We need the outer support for the shoulder of a painting robot: a bracket from the turret's side up to a bearing on the shoulder axis.

x runs from the turret's turning axis, z from the floor, and y is sideways. The turret offers a flat pad at y = -200, from x = -194 to 26 and z = 413 to 520, which may be drilled and tapped. Beyond x = 45 and below z = 400 the turret stands out past the pad. The shoulder axis is at x = -270, z = 670. Its 45 × 85 × 19 ball bearing lies from y = -212 to -231, with an 85 mm seal inboard of it. The bearing slides on a journal that turns with the arm.

The arm's hub face turns at y = -195. From 145 mm radius outward the arm cranks out to y = -240, and it swings from 100° forward of upright, toward -x, to 50° back. The hub's rim has a 4 mm gauge hole, which is level with the axis and faces -x when the arm is upright; the support needs one to match.

An emergency stop loads the bearing with 16 kN. The bearing must line up with a reducer that is already fixed. Grease is fed in along the axis from outside. Booth air carries solvent and paint. Quantity: 300 a year.

The support has to be stiff, hollow and curved round a swinging arm, so it is sand cast in A356 and then faced and bored. The 16 kN puts 16,000 / (85 × 19) = 10 MPa on the bearing's seat, which aluminium carries.

The head has a radius of 131 mm and stays inside the 145 mm where the arm starts to crank out. The shell is open toward the arm, with an 11 mm outer skin, and a raised rib runs from the bearing to the foot. One bore of 84.98 mm takes both bearing and seal; an M10 thread behind it takes the grease.

Five M12 bolts hold the foot, each through 32 mm of metal. The seats of the upper two open to the edge. Position comes from the bearing: it is pressed into the cheek, and the cheek is slid on to the arm's journal, bolted, and only then reamed with the turret for two 10 mm dowels. Dowels drilled beforehand could force the bearing out of line.

The model, in CadQuery:

```python
"""Shoulder cheek."""

import math
import cadquery as cq

SHOULDER_X, SHOULDER_Z = -270, 670
PRINT = 25  # how far a cored opening runs on past its face
LEAD_IN = 0.5
CLEAR = {12: 13.5}
TIGHT = 0.02  # off a seat that grips a bearing's outer ring, N7

CHEEK_Y = -200
CHEEK_BOLTS = [(-170, 440), (-85, 432), (5, 432), (5, 500), (-70, 505)]
CHEEK_DOWELS = [(-128, 432), (-32, 505)]
BEARING_D, BEARING_WIDTH, BEARING_Y = 85, 19, -212
CHEEK = [(SHOULDER_X, SHOULDER_Z, 131), (-196, 432, 28), (12, 432, 28), (12, 512, 28), (-72, 580, -40)]
CHEEK_RIB = [(SHOULDER_X, SHOULDER_Z, 90), (-180, 494, 50)]
CHEEK_Y1, CHEEK_RIB_Y, CHEEK_SEAT_Y = -246, -284, -232
CHEEK_SEAT_D, CHEEK_SCOOPS, SCOOP_LENGTH = 20, CHEEK_BOLTS[3:], 56  # the upper bolts' seats are open to the cheek's edge


def on_circle(circle, angle):
    u, v, r = circle
    return (u + r * math.cos(angle), v + r * math.sin(angle))


def belt(circles, y, inset=0):
    """The wire of a belt round circles (u, v, radius), anticlockwise; it runs on the far side of one whose radius is negative."""
    circles = [(u, v, r - inset) for u, v, r in circles]
    following = circles[1:] + circles[:1]
    normals = []
    for (ua, va, ra), (ub, vb, rb) in zip(circles, following):
        length = math.hypot(ub - ua, vb - va)
        normals.append(math.atan2(vb - va, ub - ua) - math.acos((ra - rb) / length))
    outline = cq.Workplane("XZ", origin=(0, y, 0)).moveTo(*on_circle(circles[0], normals[-1]))
    for k, circle in enumerate(circles):
        before, after = normals[k - 1], normals[k]
        turn = (after - before) % (2 * math.pi)
        if circle[2] < 0:
            turn -= 2 * math.pi
        outline = (
            outline
            .threePointArc(on_circle(circle, before + turn / 2), on_circle(circle, after))
            .lineTo(*on_circle(following[k], after))
        )
    return outline.close().val()


def slab(outline, start, end, draft, edge, inset=0):
    """An outline drawn along -y: it narrows toward the end by the draft, and its edge there is rounded."""
    narrow = inset + (start - end) * math.tan(math.radians(draft))
    body = cq.Solid.makeLoft([belt(outline, start, inset), belt(outline, end, narrow)], True)
    return cq.Workplane(obj=body).faces("<Y").edges().fillet(edge)


def rods(diameter, start, end, points):
    return cq.Workplane("XZ", origin=(0, start, 0)).pushPoints(points).circle(diameter / 2).extrude(start - end)


def scoops(width, start, end):
    return (
        cq.Workplane("XZ", origin=(0, start, 0))
        .pushPoints([(x, z + SCOOP_LENGTH / 2) for x, z in CHEEK_SCOOPS])
        .rect(width, SCOOP_LENGTH)
        .extrude(start - end)
    )


SHOULDER = [(SHOULDER_X, SHOULDER_Z)]

cheek_outside = slab(CHEEK, CHEEK_Y, CHEEK_Y1, 3, 12).union(slab(CHEEK_RIB, CHEEK_Y1 + 4, CHEEK_RIB_Y, 14, 12))

# The hub that holds a pivot's bearing, with its cored hole.
support_boss = rods(BEARING_D + 26, CHEEK_Y, CHEEK_RIB_Y, SHOULDER).cut(
    rods(BEARING_D - 10, CHEEK_Y + 1, CHEEK_RIB_Y + 16, SHOULDER)
)

cheek_room = (
    slab(CHEEK, CHEEK_Y + PRINT, CHEEK_Y1 + 11, 3, 4, 10)
    .union(slab(CHEEK_RIB, CHEEK_Y1 + 14, CHEEK_RIB_Y + 11, 14, 4, 8))
    .cut(support_boss)
    .cut(rods(34, CHEEK_Y, CHEEK_RIB_Y, CHEEK_BOLTS))
    .cut(rods(24, CHEEK_Y, CHEEK_RIB_Y, CHEEK_DOWELS))
    .cut(scoops(30, CHEEK_SEAT_Y + 8, CHEEK_Y1))
)

bore_r = (BEARING_D - TIGHT) / 2
bore_depth = CHEEK_Y - BEARING_Y + BEARING_WIDTH + 1
bearing_bore = (
    cq.Workplane("XY", origin=(SHOULDER_X, CHEEK_Y, SHOULDER_Z))
    .polyline([(0, 0), (bore_r + LEAD_IN, 0), (bore_r, -LEAD_IN), (bore_r, -bore_depth), (0, -bore_depth)])
    .close()
    .revolve(360, (0, 0), (0, 1))
)

# One on each side of a joint: with the axis at its zero, a gauge with two pins goes into both
zero_hole = (
    cq.Workplane("XY", origin=(SHOULDER_X - (CHEEK[0][2] - 0.7) - LEAD_IN, CHEEK_Y - 14, SHOULDER_Z))
    .polyline([(0, 0), (0, 2), (5.5, 2), (5.5, 1.9), (6, 1.9), (6 + 0.6 * 1.9, 0)])
    .close()
    .revolve(360, (0, 0), (1, 0))
)

result = (
    cheek_outside
    .cut(cheek_room)
    .cut(bearing_bore)
    .cut(rods(CHEEK_SEAT_D, CHEEK_SEAT_Y, CHEEK_RIB_Y, CHEEK_BOLTS))
    .cut(rods(CLEAR[12], CHEEK_Y, CHEEK_Y - 34, CHEEK_BOLTS))
    .cut(rods(10, CHEEK_Y, CHEEK_Y1 - 2, CHEEK_DOWELS))
    .cut(rods(10, CHEEK_RIB_Y + 19, CHEEK_RIB_Y, SHOULDER))
    .cut(zero_hole)
    .cut(scoops(CHEEK_SEAT_D, CHEEK_SEAT_Y, CHEEK_RIB_Y))
)
```
